Beside a drone's arm tube, in the rotors' downwash, sits a motor controller that needs a housing to cool and protect it: a board of 83 x 45 mm, 1.6 thick, with parts 12.6 mm high on its tube side and a hot area of 22 x 40 that loses 16 W. From the middle of the housing's open side, 4 mm off the tube, with x toward the motor, that area is centred at x = 17.8 and the board's three screw holes lie at (-21.5, 0) and (35, ±17.5). At x = -21.5 each long edge of the board has a notch 3.5 mm deep, 9 wide at its bottom and 13 at the edge. Two flat lids, 52 mm apart above and below, hold the housing by 3.4 mm holes at x = -21.5, 9 mm out from the open side. Three motor leads leave at the motor's end, a lamp shines out at the other, and 240,000 are needed a year. Clear resin embeds the board up to 11.4 mm inside the open side, and behind a dam round the tall parts up to 0.8.

Heat and number together point to a die-cast tray in A380: 90 x 52 mm, open toward the tube for the wires and the resin.

The board stands on three posts, 16.5 mm inside the rim, so its tall parts stay within the tray. Behind the hot area a pedestal rises from the floor to 0.8 mm off the board. A soft pad of 6 W/mK fills that gap: 0.0008 / (6 x 0.00088) x 16 W = 2.4 K.

Outside there are 17 fins, 7.2 mm high at a pitch of 5.3. They stand upright, along the downwash, and thin toward their tips for the die.

Only narrow pads at the two side screws touch the lids. Their M3 threads lie in bosses on the walls, which are 2 mm thick. The board's notches leave the bosses no room to grow, so there is some 6.2 mm of metal for each hole. Holes 9.5 deep would open into the tray below the resin round the tall parts, which would leak out and foul the threads. Both are therefore blind, 5.2 deep with 3.8 of thread, which leaves 1 mm of metal. Through a lid of 2.5 mm an M3 x 8 screw would enter 5.5 and jam on the bottom, so the lids' designer is asked for M3 x 6: it enters 3.5, more than its diameter, which is ample for a housing of 0.1 kg. A notch in the motor's end lets the leads out, and a smaller one at the other end is the lamp's window. That one is cut 11.1 mm deep from the rim, and the resin round the tall parts stands at 0.8, so it would run out here: the window is taped over from outside until it has set, and the lamp's lens is glued on after that.

The model, in CadQuery:

```python
"""Controller case."""

import cadquery as cq

BOTH = (1, -1)
DRAFT = 1
THREAD_PITCH = {3: 0.5, 4: 0.7, 5: 0.8, 6: 1, 10: 1.5}  # ISO 261, coarse
FIN_PITCH = 5.3
ESC_L = 90
ESC_H = 52
ESC_DEEP = 19.8
ESC_FINS = 29.5
ESC_SCREW = (-21.5, 9)
ESC_BOARD_Z = 16.5
ESC_POSTS = [(ESC_SCREW[0], 0), (35, 17.5), (35, -17.5)]
BRIDGE_X = 17.8
BRIDGE = (22, 40)
PAD_GAP = 0.8
POT_Z = 11.4


def oblong(length, width, r):
    return cq.Sketch().rect(length, width).vertices().fillet(r)


def downward(x, z):
    """A workplane that looks into the tray, toward its rim."""
    return cq.Workplane(cq.Plane(origin=(x, 0, z), xDir=(1, 0, 0), normal=(0, 0, -1)))


def turned(points):
    """Revolves (radius, height) about the z axis."""
    return cq.Workplane("XZ").polyline(points).close().revolve(360, (0, 0, 0), (0, 1, 0))


def drill(d, depth, tap):
    """Each hole ends in the drill's point; a thread is drawn at its major diameter."""
    r = (d - THREAD_PITCH[d]) / 2
    return turned([(0, -0.5), (d / 2, -0.5), (d / 2, tap), (r, tap), (r, depth - 0.6 * r), (0, depth)])


def case_notches():
    """The way out for the motor leads, and the window for the arm lamp, which is taped over while the resin sets"""
    a = ESC_L / 2
    return (
        cq.Workplane("XY")
        .moveTo(a, 0).rect(10, 34)
        .moveTo(-a, 0).rect(10, 12)
        .extrude(POT_Z - 0.3, taper=3)
    )


def controller_case_casting():
    """A finned tray; z runs from its rim, beside the arm tube, outward."""
    b = ESC_H / 2
    body = cq.Workplane("XY").placeSketch(oblong(ESC_L, ESC_H - 0.2, 3)).extrude(ESC_DEEP + 2.5, taper=DRAFT)
    cavity = cq.Workplane("XY").placeSketch(oblong(ESC_L - 4, ESC_H - 4.2, 2)).extrude(ESC_DEEP, taper=1.5)
    bridge = (
        downward(BRIDGE_X, ESC_DEEP)
        .placeSketch(oblong(*BRIDGE, 1))
        .extrude(ESC_DEEP - ESC_BOARD_Z - PAD_GAP, taper=3)
    )
    fins = (
        cq.Workplane("XY", origin=(0, 0, ESC_DEEP + 2.5))
        .rarray(FIN_PITCH, 1, 17, 1)
        .rect(2.2, ESC_H - 2)
        .extrude(ESC_FINS - ESC_DEEP - 2.5, taper=2.5)
    )
    bosses = (
        downward(0, ESC_DEEP + 1)
        .pushPoints([(ESC_SCREW[0], s * (b - 3.75)) for s in BOTH])
        .rect(8, 5.5)
        .extrude(ESC_DEEP + 1 - 3, taper=1.5)
    )
    pads = (
        cq.Workplane("XY")
        .pushPoints([(ESC_SCREW[0], s * (b - 0.5)) for s in BOTH])
        .rect(8, 1)
        .extrude(13)
    )
    body = body.cut(cavity).union(bridge).union(fins).union(bosses).union(pads)

    post = turned([
        (0, ESC_BOARD_Z), (3.3, ESC_BOARD_Z), (3.6, ESC_DEEP + 1),
        (5, ESC_DEEP + 1), (4.8, ESC_BOARD_Z + 10), (0, ESC_BOARD_Z + 10),
    ])
    for x, y in ESC_POSTS:
        body = body.union(post.translate((x, y, 0)))
    return body.cut(case_notches())


result = controller_case_casting()

# The side screws' holes are blind, so that the resin can't leak out; they take M3 x 6 through lids of 2.5
for s in BOTH:
    bore = drill(3, 5.2, 3.8).rotate((0, 0, 0), (1, 0, 0), s * 90)
    result = result.cut(bore.translate((ESC_SCREW[0], s * ESC_H / 2, ESC_SCREW[1])))
for x, y in ESC_POSTS:
    result = result.cut(drill(3, 8.5, 6).translate((x, y, ESC_BOARD_Z)))
```
